- Carries a soft tyre and drives a small floor toy; one at each end of the axle.
- Datum: axle centre line, z outward from a point 0.2 mm outside the motor's bearing pad.
- The axle's end is 2 mm across, knurled, and reaches z 6.2.
- Tyre: 4 mm wide, 20.5 mm bore when free, with an inner groove 1.6 mm wide and 0.4 mm deep. Its middle must sit at z 4.7.
- The wheel turns in a floor slot that runs from z 1.4 to z 8.
- Loads: 35 N upward when a child leans on the toy; up to 2 N mm of drive torque.
- No sharp wire end may be left exposed.
- 400,000 a year.

The wheel must grip a knurl, hold a tyre and hide the wire's end. PP does all three as one moulding, and it yields round the knurl without splitting.

The bore is 1.92 mm for a 2 mm axle and 6.2 mm deep, the whole length on offer. It ends blind behind a 1 mm outer face, which covers the wire. A lead-in starts the press.

The rim is 21 mm across, so the tyre sits stretched by 0.5 mm. A ridge 0.4 mm high at z 4.7 enters its groove and stops it from walking off sideways. The ridge's crest is also the mould's parting line.

Hub, rim and face are each about 1 mm thick, with an open dish between them, so the wheel cools evenly. The rim runs from z 2.2 to 7.2 and clears the slot by 0.8 mm on each side.

The part in build123d (millimetres):

```python
"""Drive wheel. z runs outward from the end of the hub."""

import math
from build123d import *

PLAY = 0.2  # of running fits in mouldings
TIGHT = 0.08  # of press fits in mouldings
SHAFT_D = 2
WHEEL_W = 5
TRACK = 34
RIM_D = 21
RIDGE_H, RIDGE_W = 0.4, 1.6  # round the rim, in a groove of the tyre
PAD_Y = 12.1
AXLE_L = 37
HUB_D = 4.2


def turned(*outline):
    """A solid of revolution about z from (radius, z) corners."""
    return Solid.revolve(Face(Wire.make_polygon([(r, 0, z) for r, z in outline])), 360, Axis.Z)


def press_bore(z0, z1, d=SHAFT_D, tight=TIGHT):
    """A tight hole for a shaft d across, with a lead-in at z0."""
    r, way = (d - tight) / 2, math.copysign(0.3, z1 - z0)
    return turned((0, z0), (r + 0.2, z0), (r, z0 + way), (r, z1), (0, z1))


middle, r = TRACK / 2 - PAD_Y - PLAY, RIM_D / 2
inner, outer = middle - WHEEL_W / 2, middle + WHEEL_W / 2
with BuildPart() as p:
    with BuildSketch(Plane.XZ):
        Polygon((0, 0), (HUB_D / 2, 0), (HUB_D / 2 + 0.1, outer - 1), (r - 1.1, outer - 1), (r - 1, inner), (r, inner),
                (r, middle - RIDGE_W / 2), (r + RIDGE_H, middle), (r, middle + RIDGE_W / 2), (r, outer - 0.3), (r - 0.3, outer), (0, outer), align=None)
    revolve(axis=Axis.Z)
    add(press_bore(0, AXLE_L / 2 - PAD_Y - PLAY), mode=Mode.SUBTRACT)

result = p.part
```
